Two batteries of 21 kg stand side by side between the passenger's shins and must stay put in a hard landing of 4.4 g. Design what they stand on.

It fits between two 6061 floor rails, 45 mm high with 220 mm between them. The rails rise toward the back at 17.5°. Measure along the rails from the front corner, and up from their underside, square to them. Each battery is 396 mm long, 102 mm wide and 235 mm high, centred at 235 mm, with 1 mm between the two. They rest on a 4 mm rubber pad, at a height of -13 mm. Two 25 mm straps go round both, at 120 and 318 mm.

About 2.2 kg of switchgear hangs underneath on M5 screws:

- x 342, 394, 238 and 286 mm, at 76 mm either side of the middle
- x 175 mm, at 50 mm either side
- x 288 mm, at 25 mm either side

Twenty a year.

At 4.4 g the batteries and switchgear weigh 44.2 x 9.81 x 4.4 = 1.9 kN. A shallow box folded from 3 mm 5052 carries that and locates the batteries too. It is laser-cut, bent and welded in.

The floor hangs 20 mm below the rails. All four walls rise 57 mm above it, which leaves about 4 mm round the batteries. The side walls act as beams: 1.9 kN over 398 mm bends the pair with 95 N m, about 29 MPa. As a plain strip between the sides, the floor would see about 83 MPa.

The end walls stop the batteries fore and aft. On the slope, the batteries push the front one with 42 x 9.81 x 4.4 x sin 17.5° = 0.55 kN. Even at its top edge, and with no help from the ears, that bends the 198 mm fold with 31 N m, about 105 MPa; 5052-H32 yields near 190 MPa. Each has an ear at both sides that reaches the rail, 40 mm high, for the weld. Together the four ears have 480 mm² in shear, so they see 4 MPa.

The ears alone don't hold the side walls, which end 3 mm short of the end walls: their load would have to turn through the floor's open corners. So the top edge of each side wall is welded to its rail as well, over 50 mm at each end. Four such 3 mm fillets have a throat of 420 mm² and see about 5 MPa.

The end bends stop 5 mm short of the floor's corners, so the walls fold without fouling. Four slots pass the straps, and twelve 5.5 mm holes take the switchgear.

The model, in CadQuery:

```python
"""Pack tray. Here z = 0 is the underside of its floor, 20 mm below the underside of the rails."""

import cadquery as cq

KEEL = (35, 45, 2)
PLATE = 3
SIDE = 145  # outer face of the side frames
CLEAR = SIDE - KEEL[0]
TRAY_X, TRAY_Z, TRAY_SIDE = (30, 440), -20, 54
PACK_STRAPS, PACK_STRAP_W, STRAP_SLOT_Y = (120, 318), 25, 88
PLUS_Y = 76
FUSE_X, CONTACTOR_X, PLUS_BUS_X, MINUS_BUS_X = 368, 262, 175, 288
SWITCH_SCREWS = [*[(FUSE_X + x, hand * PLUS_Y) for hand in (-1, 1) for x in (-26, 26)],
                 *[(CONTACTOR_X + x, hand * PLUS_Y) for hand in (-1, 1) for x in (-24, 24)],
                 *[(PLUS_BUS_X, y) for y in (-50, 50)], *[(MINUS_BUS_X, y) for y in (-25, 25)]]

bend = 2 * PLATE  # outer radius of the bends
x0, x1, y, relief = TRAY_X[0] + bend, TRAY_X[1] - bend, CLEAR - bend, 5
middle = (x0 + x1) / 2
top = TRAY_SIDE + bend


def channel(plane, width, length):
    """A floor with a wall bent up on each side, centred on the tray."""
    w = width / 2
    return (
        cq.Workplane(plane, origin=(middle, 0, 0))
        .moveTo(-w, top)
        .lineTo(-w, bend)
        .tangentArcPoint((-w + bend, 0), relative=False)
        .lineTo(w - bend, 0)
        .tangentArcPoint((w, bend), relative=False)
        .lineTo(w, top)
        .lineTo(w - PLATE, top)
        .lineTo(w - PLATE, bend)
        .tangentArcPoint((w - bend, PLATE), relative=False)
        .lineTo(-w + bend, PLATE)
        .tangentArcPoint((-w + PLATE, bend), relative=False)
        .lineTo(-w + PLATE, top)
        .close()
        .extrude(length / 2, both=True)
    )


# The top edge of each side wall is welded to its rail, with a 3 mm fillet over 50 mm at each end
sides = channel("YZ", 2 * CLEAR, x1 - x0).edges("|Y and >Z").fillet(6)

# The ends, whose ears are welded to the rails, hold the packs fore and aft
wide = 2 * (y - relief)
ears = (
    cq.Workplane("XY", origin=(middle, 0, -TRAY_Z))
    .rarray(TRAY_X[1] - TRAY_X[0] - PLATE, 1, 2, 1)
    .rect(PLATE, 2 * CLEAR)
    .extrude(top + TRAY_Z)
)
ends = (
    channel("XZ", TRAY_X[1] - TRAY_X[0], wide)
    .union(ears)
    .edges("|X")
    .edges(cq.selectors.BoxSelector(
        (TRAY_X[0] - 1, -wide / 2 - 1, -TRAY_Z - 1),
        (TRAY_X[1] + 1, wide / 2 + 1, -TRAY_Z + 1),
    ))
    .fillet(3)
)

strap_slots = (
    cq.Workplane("XY")
    .pushPoints([(x, v) for x in PACK_STRAPS for v in (-STRAP_SLOT_Y, STRAP_SLOT_Y)])
    .slot2D(PACK_STRAP_W + 5, 5)
    .extrude(PLATE)
)

# The switchgear hangs under the floor
screw_holes = cq.Workplane("XY").pushPoints(SWITCH_SCREWS).circle(5.5 / 2).extrude(PLATE)

result = sides.union(ends).cut(strap_slots).cut(screw_holes)
```
